Design the panel that closes the back of a benchtop laboratory machine and carries its switch and sockets. Heights are from the bench, sideways positions from the centre plane, and depths from the rear face of the lower housing: the side walls stand 169 mm apart inside, the floor's top is at 7.5 mm, and from 76 to 130 mm up the housing overhangs 27 mm further back; M3 threads wait in the base at ±55 mm, 12 mm up, and, reached from below, in the overhang at ±81 mm, 14 mm back. It takes a snap-in rocker switch of 12.7 x 19 mm at −22/26 mm (sideways/up), an 8 mm power inlet at 8/28, a USB socket of 12.2 x 11.2 mm at 45/32 with screws 28 mm apart, and a serial socket of 17.8 x 9.2 mm at 10/58 with screws 25 mm apart; plugs push with about 50 N, spills occur, and 300 are built a year.

A flat lower wall, a ledge and a flat upper wall follow the housing's step, so one sheet with two opposite bends closes the whole back. I use 1.5 mm 5052, which folds without cracking, laser-cut with all its openings and powder coated against wiping.

All sockets sit in the lower wall. The 27 mm ledge above then keeps drips off the sockets, but not off the whole of the plugs: a serial plug's hood stands out about 40 mm, and a spill that runs down the upper wall drips on its end. The leads therefore need moulded plugs and must hang down from them. The panel is 168.0 mm wide, which leaves 0.5 mm to each side wall, and its lower edge stays 1 mm above the floor. Powder adds about 0.07 mm to the panel's edge and as much to the housing's wall, so the side gap is 0.36 mm when coated. A bare gap of 0.2 mm would come down to 0.06 mm, less than a folded housing varies.

The switch's opening is 12.9 x 19.2 mm when coated, 0.2 mm over its body, so that its catches hold. Powder on both edges takes 0.14 mm, so the opening is cut at 13.04 x 19.34 mm; cut at 12.9 x 19.2 mm, it would leave 0.06 mm, too little for a moulded switch. The inlet's hole closes by as much and is cut at 8.34 mm, for 8.2 mm coated. The USB and serial openings are 13 x 12 and 18.5 x 10 mm, and their screws go through 3.4 mm holes. Two screws hold the lower wall to the base, which backs it against the push of the plugs, and two more go up through the ledge.

The part in FreeCAD (millimetres):

```python
"""Rear panel."""

import FreeCAD as App
import Part
from FreeCAD import Vector

FEET_H, SHEET, HALF_W = 6, 1.5, 86
HOUSING_L, HOUSING_TOP, OVERHANG_Z, REAR_X = 323, 130, 76, 350
SIDE_GAP = 0.5  # bare; powder on the panel and the housing takes 0.14 of it
STOCK = 6
INNER = 78
BASE_T = 8
OUTER, BASE_Z = INNER + STOCK, FEET_H + SHEET
FLOOR = BASE_Z + BASE_T
THREAD = {2.5: (0.45, 2.9), 3: (0.5, 3.4), 4: (0.7, 4.5)}
DOWN = Vector(0, 0, -1)
REAR = Vector(1, 0, 0)
BOTH = (-1, 1)

# x = 0 is the rear face of the panel's lower part
SWITCH, INLET = Vector(0, -22, 26), Vector(0, 8, 28)
USB, SERIAL = Vector(0, 45, 32), Vector(0, 10, 58)
PANEL_FOOT_SCREWS = [Vector(0, y, FLOOR - 3.5) for y in (-55, 55)]
OVERHANG_SCREWS = [Vector(337 - HOUSING_L, s * (OUTER - 3), OVERHANG_Z) for s in BOTH]
PORT_SCREWS = [USB + Vector(0, y, 0) for y in (-14, 14)] + [SERIAL + Vector(0, y, 0) for y in (-12.5, 12.5)]


def outline(points, y):
    """A polygon parallel to the XZ plane, from a square corner on; a third number rounds that corner."""
    corners = [Vector(p[0], y, p[1]) for p in points]
    edges = []
    start = corners[0]
    for i in range(1, len(points)):
        corner = corners[i]
        if len(points[i]) < 3:
            edges.append(Part.LineSegment(start, corner).toShape())
            start = corner
            continue
        radius = points[i][2]
        back = (corners[i - 1] - corner).normalize() * radius
        ahead = (corners[(i + 1) % len(corners)] - corner).normalize() * radius
        centre = corner + back + ahead
        middle = centre + (corner - centre).normalize() * radius
        edges.append(Part.LineSegment(start, corner + back).toShape())
        edges.append(Part.Arc(corner + back, middle, corner + ahead).toShape())
        start = corner + ahead
    edges.append(Part.LineSegment(start, corners[0]).toShape())
    return Part.Face(Part.Wire(edges))


def drilled(places, way, d, depth):
    """Holes from the places inward, against way."""
    return [Part.makeCylinder(d / 2, depth, p - way * depth, way) for p in places]


def clear(places, way, d, depth):
    return drilled(places, way, THREAD[d][1], depth)


step = REAR_X - HOUSING_L
half_width = HALF_W - SHEET - SIDE_GAP

# sheet folded square, with one thickness as inner radius
section = outline(
    [
        (0, BASE_Z + 1),
        (0, OVERHANG_Z, SHEET),
        (step, OVERHANG_Z, 2 * SHEET),
        (step, HOUSING_TOP),
        (step - SHEET, HOUSING_TOP),
        (step - SHEET, OVERHANG_Z + SHEET, SHEET),
        (-SHEET, OVERHANG_Z + SHEET, 2 * SHEET),
        (-SHEET, BASE_Z + 1),
    ],
    -half_width,
)
part = section.extrude(Vector(0, 2 * half_width, 0))

cuts = clear(PANEL_FOOT_SCREWS + PORT_SCREWS, REAR, 3, SHEET)
cuts += clear(OVERHANG_SCREWS, DOWN, 3, SHEET)
cuts += drilled([INLET], REAR, 8.34, SHEET)  # powder closes this hole and the switch's opening by 0.14
# openings for the switch, the USB-B socket and the DE-9 plug
for place, (w, h) in ((SWITCH, (13.04, 19.34)), (USB, (13, 12)), (SERIAL, (18.5, 10))):
    cuts.append(Part.makeBox(SHEET, w, h, place - Vector(SHEET, w / 2, h / 2)))

result = part.cut(cuts)
Part.show(result)
```
